The hub of a six-armed drone is two flat plates 44 mm apart. This is the lower one. Datum, seen from above: hub centre, x right as one faces the nose, y to the tail, arms every 60 degrees from x.

- Outline: a 4 mm seal strip lies round it, inside eight sides: 274 x 320 mm, with four angled sides 167 mm from the centre.
- Arms: M4 screws 96 and 120 mm out, 22 mm either side of each axis; 30 mm further out on the four angled arms. Those on the clockwise side must aim the arm.
- Legs: M4 at ±14.5 mm round (±103.5, ±65).
- Posts: M3 at (±71, ±41) and (±128, ±92).
- Lower shell: 2.9 mm screws at (0, ±147) and (±52, ±46).
- Circuit board: four 4.2 mm pressed standoffs, 54 mm out at 30, 150, 210 and 330 degrees.
- Grommets: 17 mm at (±12, 0), 16 mm at (0, ±92).
- Each arm pulls with 2.2 kN in the plate's plane.
- 500 a year.

Everything here is outline and holes, so I cut the plate flat by laser from 6061-T6 sheet and anodise it. Only the standoffs' holes and the arms' twelve 4.1 mm holes are cut small and reamed afterwards: a laser holds about 0.1 mm, which is all the play that the arms' holes may have.

- The sheet is 2 mm thick. Even if an arm's two closely fitted M4 screws take its 2.2 kN alone, they press their holes with 2,200 / (2 x 4 x 2) = 138 MPa, well below the alloy's yield.
- The outline is set 4 mm inside the eight sides, which leaves the seal its strip.
- On each arm's clockwise side the holes are 4.1 mm, and on the other side 4.5 mm. The close pair aims the arm: 0.1 mm of play over 24 mm is about a quarter of a degree. The loose pair lets the clamp close.
- Leg holes are 4.5 mm, and those for posts and shell 3.4 mm.
- The grommets' holes take their stated sizes. The two large ones keep 7 mm of metal between them.

The part in CadQuery (millimetres):

```python
"""Lower plate."""

import math
import cadquery as cq

CLEAR = {3: 3.4, 4: 4.5, 5: 5.5, 6: 6.6}


def sin(angle):
    return math.sin(math.radians(angle))


def cos(angle):
    return math.cos(math.radians(angle))


def polar(radius, angle):
    return radius * cos(angle), radius * sin(angle)


def corners(x, y):
    return [(x, y), (-x, y), (-x, -y), (x, -y)]


ARM_Z = 550
ARMS = range(6)  # right, right rear, left rear, left, left front, right front
ARM_STEP = 60
CORNER_SHIFT = 30  # the hub is longer than wide, so front and rear arms start further out
HUB_HALF_WIDTH, HUB_HALF_LENGTH, HUB_CORNER_R = 137, 160, 25
PLATE = 2
HUB_GAP = 44  # between the plates
PLATE_OUT = HUB_GAP / 2 + PLATE
LOWER_INSET = 4
DECK_POSTS = corners(71, 41)
CANOPY_POSTS = corners(128, 92)
MAIN_LEAD_X = 12
MAIN_LEAD_HOLE = 17
SERVICE_Y, SERVICE_HOLE = 92, 16  # for the pump's and the sensors' leads
TRAY_BOSSES = [(0, 147), (0, -147), *corners(52, 46)]  # a driver reaches them past the upper plate
BOARD_SCREWS = [polar(54, a) for a in (30, 150, 210, 330)]
SEAT_X = 88
SEAT_SCREW_Y = 22
SEAT_SCREWS = (8, 32)
SEAT_CLOSE_HOLE = 4.1  # the screws on each arm's clockwise side fit closely in both plates, and so aim the arm
SKID_X = 288
LEG_Y = 65
LEG_LEAN = 20
SLEEVE_FOAM_D = 38
SKID_Z = SLEEVE_FOAM_D / 2
LEG_REACH = (ARM_Z - PLATE_OUT - SKID_Z) / cos(LEG_LEAN)  # up to the lower plate
LEG_TOP_X = SKID_X - LEG_REACH * sin(LEG_LEAN)
LEG_SOCKET_SCREW = 14.5


def arm_point(k, x, y):
    """A point of arm k as the hub sees it."""
    x += CORNER_SHIFT if k % 3 else 0
    a = ARM_STEP * k
    return x * cos(a) - y * sin(a), x * sin(a) + y * cos(a)


SEAT_HOLES, SEAT_CLOSE_HOLES = (
    [arm_point(k, SEAT_X + x, s * SEAT_SCREW_Y) for k in ARMS for x in SEAT_SCREWS] for s in (1, -1)
)
LEG_TOPS = corners(LEG_TOP_X, LEG_Y)
LEG_SOCKET_HOLES = [(x + u, y + v) for x, y in LEG_TOPS for u, v in corners(LEG_SOCKET_SCREW, LEG_SOCKET_SCREW)]
MAIN_LEAD_HOLES = [(s * MAIN_LEAD_X, 0) for s in (1, -1)]
SERVICE_HOLES = [(0, s * SERVICE_Y) for s in (1, -1)]


def hub_plan(inset):
    """The hub's eight sides: nose, tail, and one square to each arm."""
    wide, long, corner = HUB_HALF_WIDTH - inset, HUB_HALF_LENGTH - inset, HUB_HALF_WIDTH + CORNER_SHIFT - inset
    side_y, nose_x = (corner - wide * cos(ARM_STEP)) / sin(ARM_STEP), (corner - long * sin(ARM_STEP)) / cos(ARM_STEP)
    rear = [(wide, side_y), (nose_x, long), (-nose_x, long), (-wide, side_y)]
    return rear + [(-x, -y) for x, y in rear]


plate = (
    cq.Workplane("XY")
    .polyline(hub_plan(LOWER_INSET))
    .close()
    .extrude(PLATE)
    .edges("|Z")
    .fillet(HUB_CORNER_R - LOWER_INSET)
)

result = (
    plate.faces(">Z")
    .workplane(origin=(0, 0, 0))
    .pushPoints(SEAT_HOLES + LEG_SOCKET_HOLES)
    .hole(CLEAR[4])
    .pushPoints(SEAT_CLOSE_HOLES)
    .hole(SEAT_CLOSE_HOLE)
    .pushPoints(DECK_POSTS + CANOPY_POSTS + TRAY_BOSSES)
    .hole(CLEAR[3])
    .pushPoints(BOARD_SCREWS)
    .hole(4.2)
    .pushPoints(MAIN_LEAD_HOLES)
    .hole(MAIN_LEAD_HOLE)
    .pushPoints(SERVICE_HOLES)
    .hole(SERVICE_HOLE)
)
```
